Design the plate that closes the hatch of a tracked carrier and is also the floor for its payload. The middle of the hatch is the datum. The opening is 348 mm wide and 810 mm long. M6 threads wait in the rim: 186 mm to each side, at 0, 150, 300 and 393 mm ahead and behind; and at each end 417 mm out, 65 mm to either side. A foam seal lies on the rim, with a 1.6 mm washer at each screw.

Five square tubes, 25 mm wide and 336 mm long, cross underneath at 150 mm pitch and will be joined to your plate. Up to 300 kg stands on four feet, so 740 N on each, anywhere. Lashing eyes leave 206 mm free to each side, and a duct 439 mm ahead of the middle. Water may lie on top, and batteries are below. One fitter lifts it out. We need 50 a year.

The tubes carry the payload from side to side, so the plate has to bridge from one to the next, and the 18 mm from their ends to the screws. With a foot midway, 740 N over 150 mm bends a 100 mm wide strip of 4 mm plate at about 100 MPa. I use S355, which also stands up to dropped tools, and weld the tubes on.

It is laser cut, 396 x 858 mm with 10 mm corners. That laps the rim by 24 mm all round for the seal and stays 8 mm from the eyes and 10 mm from the duct. At 10.7 kg, plus the tubes, one person can lift it.

The 18 holes are 7.6 mm wide, so each M6 screw has 0.8 mm to find its thread in a welded rim, and its head still covers the hole. A bare head doesn't keep out standing water, so the screws go in with medium threadlocker, which also seals their threads; it is renewed each time the plate has been out. There is no other opening for water to reach the batteries.

The model, in OpenSCAD:

```openscad
// Deck cover. The payload's floor. No lead passes through it. Its underside lies on z = 0, the middle of the hatch is at y = 65, and ahead is toward -y.

$fn = 96;

CLEAR_6 = 6.6;  // clearance hole
HATCH_HALF = 174;
HATCH_FRONT = -340;
HATCH_REAR = 470;
HATCH_MID = (HATCH_FRONT + HATCH_REAR) / 2;
COVER_LAP = 24;
COVER_T = 4;
BEAMS = 5;
BEAM_PITCH = 150;
BEAM_YS = [for (k = [0 : BEAMS - 1]) HATCH_MID + (k - floor(BEAMS / 2)) * BEAM_PITCH];
RIM_SCREWS = [
    for (side = [1, -1], y = concat([HATCH_FRONT + 12], BEAM_YS, [HATCH_REAR - 12]))
        [side * (HATCH_HALF + COVER_LAP / 2), y]
];
END_SCREWS = [
    for (y = [HATCH_FRONT - COVER_LAP / 2, HATCH_REAR + COVER_LAP / 2], x = [-65, 65])
        [x, y]
];
COVER_SCREWS = concat(RIM_SCREWS, END_SCREWS);

module rounded_rectangle(size, r) {
    offset(r = r)
        square([size[0] - 2 * r, size[1] - 2 * r], center = true);
}

module hatch_outline(hole) {
    difference() {
        translate([0, HATCH_MID])
            rounded_rectangle([2 * (HATCH_HALF + COVER_LAP), HATCH_REAR - HATCH_FRONT + 2 * COVER_LAP], 10);
        for (p = COVER_SCREWS)
            translate(p)
                circle(d = hole);
    }
}

linear_extrude(height = COVER_T)
    hatch_outline(CLEAR_6 + 1);
```
